This is the floor of a one-player arcade machine; it carries a stool at one end and a lit tower at the other, and as the lowest large piece it must weigh at least 22 kg to help keep the tower upright. Measured from the stool end and the centreline, 40 mm wide frame tubes cross beneath it at 80, 195, 335, 475, 615, 750, 910, 1,070, 1,235 and 1,420 mm, rails run at 328 mm to each side, and a skirt of 1,500 x 700 mm outside with 50 mm corners ends flush with its edge. Stool and tower are held from above by M8 bolts at 80, 195, 1,235 and 1,420 mm, 180 mm to each side, over 22 mm openings in the tubes; a 12 mm grommet sits at 1,323 mm, 80 mm to one side, an M5 earth stud 80 mm to the other, and a heel may press with 1,500 N anywhere between stool and tower, on 120 machines a year.

Weight and a heel's load settle the thickness. At 3 mm, the S235 plate weighs 1.047 m² x 3 mm x 7,850 kg/m³ = 24.7 kg; 2.5 mm would give 20.5 kg, too little. The widest open gap between stool and tower is 125 mm. A heel 60 mm wide in its middle bends a strip of about 185 mm: 1,500 x 125 / 4 over 185 x 3² / 6 gives 169 MPa, below the 235 MPa yield.

The plate is flat and laser cut, with its outline on the skirt's. Nobody can hold a nut inside the closed frame, so eight 10.5 mm holes take self-clinching M8 nuts, whose bodies hang in the tubes' openings. A 12 mm hole takes the grommet and a 5 mm hole the pressed-in earth stud. After welding to the frame it is powder coated, with threads and seats masked so that the bolted parts stay bonded to earth.

The part in CadQuery (millimetres):

```python
"""Deck plate, drawn about its centre with its underside on z = 0; the stool end lies at x = -750."""

import cadquery as cq

CLINCH = {4: (5.4, 7.9, 2), 5: (6.4, 8.7, 2), 6: (8.7, 11, 4), 8: (10.5, 12.7, 5.5)}  # self-clinching nuts: hole, body, height
STUD_D = 5  # self-clinching earth studs, on bare metal
GROMMET = (12, 8, 16)
DECK_L = 1500
DECK_W = 700
DECK_R = 50
DECK_T = 3  # its weight also keeps the tower upright
CASTOR_X = (80, 750, 1420)
BOLT_Y = (-180, 180)
SEAT_BOLT_X = CASTOR_X[0], 195
TOWER_X = 1211
COL_BOLT_X = 24, CASTOR_X[2] - TOWER_X
DECK_LEAD, DECK_EARTH = (112, -80), (112, 80)


def flat(w, h, r, t, *holes):
    """A plate with round corners on z = 0; holes are (diameter, points)."""
    plate = cq.Workplane("XY").rect(w, h).extrude(t).edges("|Z").fillet(r)
    for d, points in holes:
        plate = plate.cut(cq.Workplane("XY").pushPoints(points).circle(d / 2).extrude(t))
    return plate


BOLT_X = *SEAT_BOLT_X, *(TOWER_X + x for x in COL_BOLT_X)

bolts = [(x - DECK_L / 2, y) for x in BOLT_X for y in BOLT_Y]
lead, earth = ([(TOWER_X + x - DECK_L / 2, y)] for x, y in (DECK_LEAD, DECK_EARTH))

result = flat(DECK_L, DECK_W, DECK_R, DECK_T, (CLINCH[8][0], bolts), (GROMMET[0], lead), (STUD_D, earth))
```
